- Guides a 3 mm braided nylon starter rope through the wall of an aluminium housing, and keeps the two from wearing each other.
- Datum is the outer face of the outlet boss. The hole is 7 mm, with a counterbore 10 mm across and 1.8 mm deep.
- The inner face of the wall is 9.8 mm in from the datum and leans 3° from square to the hole.
- A handle parks on the boss face, so nothing may stand above it.
- Inside, the rope arrives 3° to 11° off the hole's axis, pulled with up to 200 N. Outside, the hand may pull to any side.
- It must stay put for good, in mud and rain.
- 100,000 a year.

At 11° the rope presses on the inner edge with 200 × sin 11° = 38 N while it slides, so the eyelet is steel, zinc plated against rain. Cold heading suits a small headed tube at 100,000 a year and wastes little metal.

The bore is 4.5 mm, which leaves the 3 mm rope free. The 6.85 mm body drops into the 7 mm hole. A rim 9.5 mm across and 1.5 mm thick sits in the counterbore, 0.3 mm below the boss face, so the handle never lands on it. The outer mouth has a 1.5 mm radius for sideways pulls.

The tail is riveted over inside to a lip 8.8 mm across and 1 mm thick. The lip follows the wall's 3° lean, so it bears all round. Its edges are rounded to 0.9 mm, because this is where the rope bends on every pull. Riveting needs no thread or glue, but the anvil has to reach inside the housing.

CAD program (CadQuery, mm):

```python
"""Eyelet.

Z = 0 is where the hole's axis meets the wall's inner face, in the housing's rope channel, and +Z points outward.
The datum, the boss face, is at Z = 9.83. Names that end in _X or _Z are places in the housing, whose X runs inward along the hole.
"""

from math import radians, tan
import cadquery as cq

DEPTH = 24.5
CORE_DRAFT = 3
CHANNEL_X = -49.6
CHANNEL_WALL = 2.5
OUTLET_X = -56.3
OUTLET_Z = 12.5
EYELET_D, EYELET_PLAY, EYELET_BORE, EYELET_RIM_D, EYELET_RIM_T, EYELET_BELL_R = 7, 0.15, 4.5, 9.5, 1.5, 1.5
LIP_D, LIP_T, LIP_R = 8.8, 1, 0.9  # the eyelet's tail, riveted over inside the channel
EYELET_X = OUTLET_X + 0.3  # sunk, so that the handle seats on the boss
LIP_X = CHANNEL_X + CHANNEL_WALL + (DEPTH - OUTLET_Z) * tan(radians(CORE_DRAFT))
EYELET_L = LIP_X - EYELET_X


def slope(angle):
    return tan(radians(angle))


def eyelet_blank(tail):
    """The eyelet without its lip. The tail drawn here only overlaps the lip; before riveting it must be about 1.8 mm long to fill it."""
    bore, body, rim = EYELET_BORE / 2, (EYELET_D - EYELET_PLAY) / 2, EYELET_RIM_D / 2
    return (
        cq.Workplane("XZ")
        .moveTo(bore, -tail)
        .lineTo(body, -tail)
        .lineTo(body, EYELET_L - EYELET_RIM_T)
        .lineTo(rim, EYELET_L - EYELET_RIM_T)
        .lineTo(rim, EYELET_L)
        .lineTo(bore + EYELET_BELL_R, EYELET_L)
        .tangentArcPoint((bore, EYELET_L - EYELET_BELL_R), relative=False)
        .close()
        .revolve(360, (0, 0, 0), (0, 1, 0))
    )


wall = cq.Plane(origin=(0, 0, 0), xDir=(1, 0, slope(CORE_DRAFT)), normal=(slope(CORE_DRAFT), 0, -1))
lip = cq.Workplane(wall).circle(LIP_D / 2).extrude(LIP_T)
bore = cq.Workplane("XY").circle(EYELET_BORE / 2).extrude(2 * LIP_T, both=True)

result = (
    eyelet_blank(LIP_T / 2)
    .union(lip)
    .cut(bore)
    .faces("<Z")
    .edges()
    .fillet(LIP_R)
)
```
